Two a year are needed of the part that joins a cave rover's two front wheel drives to its hull. Datum: middle of the axle, x along it, y rearward, z up.

- Drive tubes: faces at x = ±57, 48 mm spigots 6 mm long, four M4 on a 44 mm square, a 1.5 mm O-ring round each spigot.
- Front cover at y = -27: M3 at 80 x 42 mm, O-ring 40 x 1.5, finger access to the motor leads.
- Hull floor at z = 27: M5 at (±12, 24) and (±44, 38), 4 mm dowels at (±28, 38), cable slot 36 x 22 mm centred at y = 3, a film of sealant in the joint.
- Skid plate at z = -33: M4 at (±35, -18) and (±35, 36).
- Battery drawers: M4 at x = ±57, y = 37.5, z = -3.

Worst load is 180 N upward at one wheel, x = 268, with 24 Nm of drive torque. Water drips and grit is everywhere.

All these faces must agree with one axle line, so I mill the housing from a single block of 6061-T6, 114 x 72 x 60 mm, and anodise it. A welded frame would need the same machining afterwards.

One 48 mm bore runs right through, which puts both tubes on one axis. Its mouths have 45 degree chamfers, into which the tubes' flanges press their O-rings. The wheel load gives 180 N × 0.211 m = 38 Nm at the flange. Over the 44 mm screw pitch that is about 430 N in each of two M4 screws, in threads 8.5 mm deep.

A 36 mm window in front and the slot above both open into the bore, so leads can be plugged in and led up to the hull. The O-ring groove runs round the window.

Pockets take out idle metal: 16 mm deep behind, leaving 5 mm to the bore, and 6.5 mm deep below, leaving 2.5 mm. Every screw and dowel hole is blind, so none leaks into the bore.

The part in build123d (millimetres):

```python
"""Front housing."""

import functools
import math
from build123d import *

PITCH = {2: 0.4, 2.5: 0.45, 3: 0.5, 4: 0.7, 5: 0.8, 6: 1}
HOUSING_HALF = 57
TUBE_SPIGOT_D = 48
FLANGE_PITCH = 44
HOUSING_W, HOUSING_TOP, BELLY, FRONT_BACK = 27, 27, -33, 45
ORING_CORD, ORING_SEAT = 1.5, 2.05  # the tube's flange presses its ring into a 45 degree chamfer
WINDOW_D, COVER_RING, COVER_GROOVE = 36, 40, (2.1, 1.15)
COVER_SCREWS = (80, 42)  # inboard of the tubes' screws
FRONT_POCKET, BELLY_POCKET = (84, 29, 16, -5.5), (56, 58, 6.5, 8)  # width, height or length, depth, middle
BAY_Z = (HOUSING_TOP + BELLY) / 2
CASE_MID = 207.5
RAIL_PITCH = 340
RAIL_TAP = 11.2
FRONT_SLOT = (0, 3, 36, 22)
FRONT_BOLTS = [(-12, 24), (12, 24), (-44, 38), (44, 38)]
FRONT_DOWELS = [(-28, 38), (28, 38)]
DOWEL_TIGHT = 3.98
FRONT_SKID = [(-35, -18), (35, -18), (-35, 36), (35, 36)]


def grid(width, length, x=0, y=0):
    return [(x + i * width / 2, y + j * length / 2) for j in (-1, 1) for i in (-1, 1)]


def facing(point, way, x=None):
    """The place at point whose z is way."""
    return Plane(origin=point, x_dir=x, z_dir=way).location


def outline(*steps):
    """A face through corners (x, y); ((x, y), (x, y)) is an arc through the first point to the second."""
    edges, here = [], steps[0]
    for step in [*steps[1:], steps[0]]:
        end = step[1] if isinstance(step[0], tuple) else step
        if math.dist(here, end) > 1e-6:
            edges.append(Edge.make_three_point_arc(here, *step) if end is not step else Edge.make_line(here, end))
        here = end
    face = Face(Wire(edges))
    return face if face.normal_at().Z > 0 else -face


def rounded(*corners):
    """A face through corners (x, y) or (x, y, radius)."""
    steps = []
    for a, b, c in zip(corners[-1:] + corners[:-1], corners, corners[1:] + corners[:1]):
        if len(b) == 2:
            steps.append(b)
            continue
        p = Vector(b[:2])
        u, v = (Vector(a[:2]) - p).normalized(), (Vector(c[:2]) - p).normalized()
        half = math.radians(u.get_angle(v)) / 2
        start, mid, end = p + u * (b[2] / math.tan(half)), p + (u + v).normalized() * (b[2] / math.sin(half) - b[2]), p + v * (b[2] / math.tan(half))
        steps += [(start.X, start.Y), ((mid.X, mid.Y), (end.X, end.Y))]
    return outline(*steps)


def slab(width, length, radius, x=0, y=0):
    return rounded(*((x + i * width / 2, y + j * length / 2, radius) for i, j in ((-1, -1), (1, -1), (1, 1), (-1, 1))))


def section(*points):
    """Half a turned section, from points (diameter, z)."""
    return Plane.XZ * outline(*((d / 2, z) for d, z in points))


def on_level(z, face):
    return face.moved(Location((0, 0, z)))


@functools.cache
def tapped(d, depth):
    """A blind tapped hole down from z = 0, drilled three pitches deeper."""
    core, bottom = d - PITCH[d], depth + 3 * PITCH[d]
    return Solid.revolve(section((0, 0), (d, 0), (d, -depth), (core, -depth), (core, -bottom), (0, -bottom - core / 2 * math.tan(math.radians(20)))), 360, Axis.Z)


COVER_FACE = Plane.XZ.offset(HOUSING_W)  # looks along -y


def axle_housing(back):
    """The block with one bore for both tubes, and a service window behind a cover."""
    with BuildPart() as housing:
        with Locations((0, -HOUSING_W, BELLY)):
            Box(2 * HOUSING_HALF, HOUSING_W + back, HOUSING_TOP - BELLY, align=(Align.CENTER, Align.MIN, Align.MIN))
        for side in (-1, 1):
            with Locations(facing((side * HOUSING_HALF, 0, 0), (side, 0, 0), (0, 1, 0))):
                CounterSinkHole(TUBE_SPIGOT_D / 2, TUBE_SPIGOT_D / 2 + ORING_SEAT, HOUSING_HALF, 90)
                with Locations(*grid(FLANGE_PITCH, FLANGE_PITCH)):
                    add(tapped(4, 8.5), mode=Mode.SUBTRACT)
        with Locations(COVER_FACE):
            Hole(WINDOW_D / 2, HOUSING_W / 1.5)
            with Locations(*grid(*COVER_SCREWS)):
                add(tapped(3, 6.5), mode=Mode.SUBTRACT)
        with BuildSketch(COVER_FACE):
            Circle((COVER_RING + ORING_CORD + COVER_GROOVE[0]) / 2)
            Circle((COVER_RING + ORING_CORD - COVER_GROOVE[0]) / 2, mode=Mode.SUBTRACT)
        extrude(amount=-COVER_GROOVE[1], mode=Mode.SUBTRACT)
    return housing.part


def cable_slot(x, y, width, length):
    return slab(width, length, 6.5, x, y)


def belly_holes(bolts, dowels, skid, rail_y):
    """The blind holes by which the block hangs under the hull and carries the skid plate and the battery drawers."""
    return [*(Pos(x, y, HOUSING_TOP) * tapped(5, 11.5) for x, y in bolts),
            *(Solid.make_cylinder(DOWEL_TIGHT / 2, 6.5, Plane((x, y, HOUSING_TOP - 6.5))) for x, y in dowels),
            *(facing((x, y, BELLY), (0, 0, -1)) * tapped(4, 8.5) for x, y in skid),
            *(facing((s * HOUSING_HALF, rail_y, BAY_Z), (s, 0, 0)) * tapped(4, RAIL_TAP) for s in (-1, 1))]


with BuildPart() as housing:
    add(axle_housing(FRONT_BACK))
    extrude(on_level(HOUSING_TOP, cable_slot(*FRONT_SLOT)), -12, mode=Mode.SUBTRACT)
    extrude(Plane.XZ.offset(-FRONT_BACK) * slab(*FRONT_POCKET[:2], 6.5, 0, FRONT_POCKET[3]), FRONT_POCKET[2], mode=Mode.SUBTRACT)
    extrude(on_level(BELLY, slab(*BELLY_POCKET[:2], 8.5, 0, BELLY_POCKET[3])), BELLY_POCKET[2], mode=Mode.SUBTRACT)
    add(belly_holes(FRONT_BOLTS, FRONT_DOWELS, FRONT_SKID, CASE_MID - RAIL_PITCH / 2), mode=Mode.SUBTRACT)

result = housing.part
```
